Two walls of a robot's chassis stand 230 mm apart and need tying together above the battery, by a part that also carries an electronics shelf and holds the battery down. Taking the midpoint between the walls' M6 screws as datum, the shelf's underside lies 10 mm above it, held by M4 studs 81 mm to each side, and the battery's top lies 17 mm below it, under a foam pad that is 10 mm thick when free and should be squeezed to 7. The cargo above can put 75 N on each stud; 400 are needed a year.

A plain bar does all three jobs, so this is 12 × 20 mm flat bar in 6061-T6, sawn to 230 mm and then drilled and tapped in a jig.

The 20 mm height comes from the neighbours: the top face meets the shelf, and the lower face leaves the pad its 7 mm. The 12 mm width leaves 3 mm of metal on each side of the M6 end threads, which are 15 mm deep. The M4 holes go right through, so chips and the tap have a way out.

Strength doesn't decide the section. With 75 N acting 34 mm from each end, the bending moment is 2.6 N m, and the stress at the M4 holes about 5 MPa.

CAD program (CadQuery, mm):

```python
"""Cross member. Ties the tray's walls, holds the battery down and carries the electronics shelf."""

import cadquery as cq

SIDES = (1, -1)  # left, right
PITCH = {3: 0.5, 4: 0.7, 6: 1, 12: 1.75}
BAY_X = 115
CROSS_W = 12
CROSS_H = 20
SHELF_SCREW_X = 81
POST_THREAD = 15


def tapped_hole(body, face, size, thread):
    """Blind thread, drilled three pitches deeper."""
    return (
        body.faces(face)
        .workplane(centerOption="CenterOfBoundBox")
        .cboreHole(size - PITCH[size], size, thread, thread + 3 * PITCH[size])
    )


bar = cq.Workplane("XY").box(2 * BAY_X, CROSS_W, CROSS_H)
for face in (">X", "<X"):
    bar = tapped_hole(bar, face, 6, POST_THREAD)

result = (
    bar.faces(">Z")
    .workplane(origin=(0, 0, 0))
    .pushPoints([(side * SHELF_SCREW_X, 0) for side in SIDES])
    .hole(4)
)
```
